- Opens a pair of snips after each cut by pressing the two blade tails apart.
- Datum: the handles' nose pivot. A spacer on it, 11 mm across, is there to centre the part.
- Room round the pivot: 18 mm across, 8.6 mm between the handle cheeks.
- The tails' inner edges lie behind the pivot, one on each side of the centre line. Locked shut: 26 mm behind, 7.4 mm off the line. Fully open: 22 mm behind, 15.6 mm off. A full squeeze brings them about 0.8 mm further in.
- Push on each tail: 15 to 30 N when shut, and still some when open.
- 100,000 squeezes; dust and rain, oiled now and then.
- 300,000 a year.

The space is short and round, and the push is sideways on two edges, so a torsion spring fits: spring steel wire, coiled, stress relieved and phosphated.

The wire is 1.8 mm and the coil 14.4 mm in mean diameter, an index of eight. That gives 16.2 mm outside, and 12.6 mm inside over the 11 mm spacer. Three and a half turns at 1.85 mm pitch stack to 8.3 mm, inside the 8.6 mm.

The legs are straight and 26 mm long, toed in 1.6 degrees when shut, so their ends reach the tails. Shut, the spring is wound 56 degrees and gives about 590 N·mm, or 22 N at each leg. Some 18 degrees are left when fully open, so it still presses.

At full squeeze the stress is about 1200 MPa. That leaves no reserve for 100,000 squeezes, so the life needs a test.

CAD program (CadQuery, mm):

```python
"""Torsion spring."""

from math import radians, tan
import cadquery as cq

WIRE, COIL_R, COIL_PITCH, LEG, TOE_IN = 1.8, 7.2, 1.85, 26, 1.6
TURNS = 3.5 + 2 * TOE_IN / 360
LEG_Z = TURNS * COIL_PITCH / 2


def slope(angle):
    return tan(radians(angle))


coil = cq.Wire.makeHelix(
    COIL_PITCH, 2 * LEG_Z, COIL_R, center=cq.Vector(0, 0, -LEG_Z), lefthand=True
).rotate(cq.Vector(0, 0, 0), cq.Vector(0, 0, 1), 90 + TOE_IN)
legs = [cq.Vector(-1, side * slope(TOE_IN), 0).normalized() for side in (-1, 1)]

spring = (
    cq.Workplane(cq.Plane(origin=coil.startPoint(), normal=legs[0]))
    .circle(WIRE / 2)
    .sweep(coil, isFrenet=True)
)
ends = [spring.faces(side).val() for side in ("<Z", ">Z")]
for end, leg in zip(ends, legs):
    # the legs press the tails apart
    spring = spring.union(cq.Workplane(obj=cq.Solid.extrudeLinear(end, leg * LEG)))

result = spring
```
